Design the bridge that slides in a heated lid and presses four springs on a plate at 110 °C. Datum: the lid's centre and the axis of two link pivots, at the lowest position.

Two 3 mm steel links with 6.1 mm eyes start 78.8 mm either side; hooks sweep past from 82.1 mm. Two upright 6 mm pins, 72 mm either side, guide 17.5 mm of lift; return springs round them, 9.5 mm across, end 8.7 mm below the axis. The plate's springs, equally wide, end 21.8 mm above it, 56 mm either side, 38 mm front and rear; each holds a 5 mm shoulder screw whose head rests 24.8 mm up.

A 12 mm shaft crosses above, 11.3 mm over the axis at full lift. The plate's felt, 100 x 66 mm, must stop at axis height. Each link carries 140 N. 1,500 a year.

The crossing shaft leaves 11.3 mm over the pivots, yet the plate's springs need a seat 21.8 mm up. So the bridge is a shallow tray, 157 x 98 mm and 10.3 mm high, with four tall cups at its corners, clear of the shaft. Each cup is 10.7 mm wide at its mouth and has a 3 mm roof: spring below, screw head above.

Glass-filled PBT stays stiff near the hot plate, and moulding forms cups, ribs and pivots in one shot. Three ribs each way, 2.2 mm thick, stiffen it and end at axis height, where the felt meets them.

The pivots are 5.9 mm across and 2.8 mm long. They end inside the links, so the hooks pass freely. At 140 N the root sees about 10 MPa of bending.

The guide bosses run down to the return springs, which gives 19 mm of bearing against tilting. Their bores are moulded undersize, then drilled to 6.3 mm.

The model, in CadQuery:

```python
"""Carrier. x and y start at the lid's centre, z at the table; the pivots' axis lies at z = PIVOT_Z, 249.2."""

from math import cos, radians, sin, sqrt
import cadquery as cq

WALL = 3
DRAFT = 1
DECK_Z = 196
BLOCK_H = 14
MODULE_T = 3.6
FOIL = 0.2
BLOCK_Z = DECK_Z + MODULE_T + 2 * FOIL
BLOCK_TOP = BLOCK_Z + BLOCK_H
RIB = 2.5
SHAFT_Z = 284
CRANK = 13
LINK = 22
OVER_CENTRE = 8
PIN = 6
CARRIER, CARRIER_Z, GUIDE_X, GUIDE_TOP = (157, 98), 256.5, 72, 222.5
PLAY = 0.3
LINK_X = CARRIER[0] / 2 + PLAY
PIVOT_X, PIVOT_L = LINK_X - 0.1, 2.8  # shoulder and length of the carrier's pivots; they end inside the links, and the hooks pass over them
PLATE_T = 6
PLATE_SPRING, RETURN_SPRING = (9.5, 1.1, 47), (9.5, 1, 18)  # outside, wire and fitted length
PLATE_POSTS = [(x, y) for x in (-56, 56) for y in (-38, 38)]
PLATE_Z = BLOCK_TOP + 4  # 0.1 mL vessels lift it by 1.5, 0.2 mL by 7, 0.5 mL by 16 to 19
SHOULDER_D = 5
SHOULDER = 50
PLATE_TOP = PLATE_Z + PLATE_T
CUP_Z, LIFT_Z = PLATE_TOP + PLATE_SPRING[2], GUIDE_TOP + RETURN_SPRING[2]  # where the springs bear on the carrier


def polar(radius, angle):
    """A place about the lock shaft; the angle runs from straight down toward the front."""
    return radius * sin(radians(angle)), -radius * cos(radians(angle))


def link_drop(handle):
    """How far the carrier's pivots hang under the shaft."""
    out, up = polar(CRANK, handle - OVER_CENTRE)
    return sqrt(LINK**2 - out**2) - up


PIVOT_Z = SHAFT_Z - link_drop(0)


def block(x, y, z, r):
    """A block with rounded corners from z[0] up to z[1]; it narrows that way by the draft."""
    plan = cq.Sketch().rect(x, y).vertices().fillet(r)
    return cq.Workplane(origin=(0, 0, z[0])).placeSketch(plan).extrude(z[1] - z[0], taper=DRAFT)


def ribs(places, x, y):
    """Ribs from the carrier's top wall down to its rim; they narrow that way by the draft."""
    return (
        cq.Workplane(origin=(0, 0, CARRIER_Z))
        .pushPoints(places)
        .rect(x, y)
        .extrude(PIVOT_Z - CARRIER_Z, taper=DRAFT)
    )


def pins(places, z, d, draft=0):
    """Round bosses or holes from z[0] to z[1]; they narrow that way by their draft."""
    return (
        cq.Workplane(origin=(0, 0, z[0]))
        .pushPoints(places)
        .circle(d / 2)
        .extrude(z[1] - z[0], taper=draft)
    )


drilled = True

(w, d), low, top = CARRIER, PIVOT_Z, CARRIER_Z + WALL
guides = [(-GUIDE_X, 0), (GUIDE_X, 0)]

carrier = (
    block(w, d, (low, top), 6)
    .cut(block(w - 2 * RIB, d - 2 * RIB, (low, CARRIER_Z), 3.5))
    .union(ribs([(0, y) for y in (-24, 0, 24)], w - RIB, 2.2))
    .union(ribs([(x, 0) for x in (-44, 0, 44)], 2.2, d - RIB))
    .union(pins(guides, (CARRIER_Z, LIFT_Z), 11.6, DRAFT))
)
for s in (-1, 1):
    shoulder = (
        cq.Workplane("YZ", origin=(s * GUIDE_X, 0, low))
        .circle((PIN + 3) / 2)
        .extrude(s * (PIVOT_X - GUIDE_X))
    )
    pivot = (
        cq.Workplane("YZ", origin=(s * PIVOT_X, 0, low))
        .circle((PIN - 0.1) / 2)
        .extrude(s * PIVOT_L)
    )
    carrier = carrier.union(shoulder).union(pivot)

guide_d, guide_draft = (PIN + PLAY, 0) if drilled else (PIN, DRAFT / 2)
result = (
    carrier
    .union(pins(PLATE_POSTS, (top, PLATE_TOP + SHOULDER), 15.6, DRAFT))
    .cut(pins(PLATE_POSTS, (CARRIER_Z, CUP_Z), PLATE_SPRING[0] + 1.2, DRAFT))
    .cut(pins(PLATE_POSTS, (PLATE_TOP + SHOULDER, CUP_Z), SHOULDER_D + 0.6, DRAFT / 2))
    .cut(pins(guides, (LIFT_Z, top), guide_d, guide_draft))
)
```
